Each of a robot's two black flipper frames wants a cover on both its faces: on the inner one to keep stones out of a weight-saving pocket and show the flipper's angle to the camera, which looks from above the hull between the two flippers' planes, on the outer one to take scrapes. Measured along the flipper from its pivot, the pocket runs from 89 to 184 mm, at most 34 mm to each side at 108 mm and 18 mm at its far end; both faces have M4 threads at 102 mm, 23 mm to each side, and at 190 mm on the middle line. On the inner face a pulley of 79 mm radius turns about the pivot, and a roller of 27 mm radius at the tip, which can be set as near as 234.5 mm; the outer face has smaller round covers there, and 400 of these parts are needed a year.

The threads lie alike on both faces, so a shape that is the same above and below the middle line serves all four places.

It is a wedge that follows the flipper: 80 mm high at 86 mm from the pivot and about 30 mm high at the end towards the tip. That laps over the pocket's edge by about 1.5 mm at the closest point, and stays 7 mm clear of the pulley. The far end is cut to an arc of 30 mm radius round the tip's roller, and keeps 2 mm from it when that is set fully in.

The plate carries no load but scrapes, so 2 mm of 6061 will do. It is laser-cut with its three 4.5 mm holes, tumbled to take the edge off, and anodised in its natural colour, which stands out from the black frame. Three screws let a scarred plate be changed.

The part in OpenSCAD (millimetres):

```openscad
// Bright plate.

$fn = 96;

BELT_PITCH = 10.5;
WHEEL_TEETH = 48;
TIP_TEETH = 17;
FLIPPER_BELT_TEETH = 79;
TIP_SLACK = 4;
BRIGHT_T = 2;
BRIGHT_SCREWS = [[102, 23], [102, -23], [190, 0]];
WHEEL_R = WHEEL_TEETH * BELT_PITCH / (2 * PI);
TIP_R = TIP_TEETH * BELT_PITCH / (2 * PI);

// the centres that a belt of whole teeth asks for
function belt_centres(l, rounds = 20) =
    rounds == 0 ? l :
    let (lean = asin((WHEEL_R - TIP_R) / l))
    belt_centres(
        (FLIPPER_BELT_TEETH * BELT_PITCH - PI * (WHEEL_R + TIP_R)
            - 2 * lean * PI / 180 * (WHEEL_R - TIP_R)) / (2 * cos(lean)),
        rounds - 1);

FLIPPER_L = belt_centres(240);
CLEARANCE = 4.5;  // M4
CORNER_R = 1;

module discs(spots, d) {
    for (spot = spots)
        translate(spot)
            circle(d = d);
}

module plan() {
    difference() {
        offset(r = CORNER_R)
            offset(delta = -CORNER_R)
                difference() {
                    polygon([[86, -40], [213, -14], [213, 14], [86, 40]]);
                    discs([[FLIPPER_L + 1 - TIP_SLACK, 0]], 60, $fn = 192);
                }
        discs(BRIGHT_SCREWS, CLEARANCE);
    }
}

linear_extrude(height = BRIGHT_T)
    plan();
```
